Threaded anchor for two bolts under the bed of a moulded roller handle. Measure sideways from the line of the bolts.

- Bolts: M6, 27 mm apart, tightened to 4 N m, 3300 N each. They reach 6 mm below the bed.
- Bed: 3 mm of glass-filled nylon. Above it lie two metal bars, 10 mm to either side of the bolt line, each bearing on a strip 9 mm wide.
- Spread the load over the nylon: 10 MPa at most on average.
- Room: 9.1 mm on the inner side, where the handle's barrel begins, and 19 mm on the outer side, from which it is pushed in; 39.3 mm along the bolts, in a slot 4.2 mm high, with a hollow below it for each bolt's end.
- No spanner can reach it during tightening.
- Rinsed daily. 20,000 a year.

Loose nuts would each need holding and would dig into the nylon. One tapped plate serves both bolts, and its straight sides keep it from turning in the handle. I blank it from 4 mm S355, then drill and tap it in a jig. That gives four turns of M6 thread and leaves 2 mm of bolt showing below.

It measures 25 × 39 mm, so 6600 N over 975 mm² is about 7 MPa. The holes are off centre, 9 mm from the inner edge, because the barrel stops it there; on the outer side it reaches 16 mm and lies under the whole of that bar. Under the inner bar it catches only a 3.5 mm strip, where the pressure is about 3300/(3.5 × 39) = 24 MPa. I accept that, since the room allows no more. Corners have a 2 mm radius so that it slides in, and it is zinc plated.

CAD program (CadQuery, mm):

```python
"""Nut plate."""

import cadquery as cq

THREAD = 6
BOLT_PITCH = 27
NUT_W, NUT_L, NUT_T, NUT_EDGE = 25, 39, 4, 9  # the tapped plate under the bed, and its holes from its inner edge

plate = (
    cq.Workplane("XY")
    .center(NUT_W / 2 - NUT_EDGE, 0)
    .rect(NUT_W, NUT_L)
    .extrude(NUT_T)
    .edges("|Z")
    .fillet(NUT_T / 2)
)
holes = (
    cq.Workplane("XY")
    .pushPoints([(0, -BOLT_PITCH / 2), (0, BOLT_PITCH / 2)])
    .circle(THREAD / 2)
    .extrude(NUT_T)
)

result = plate.cut(holes)
```
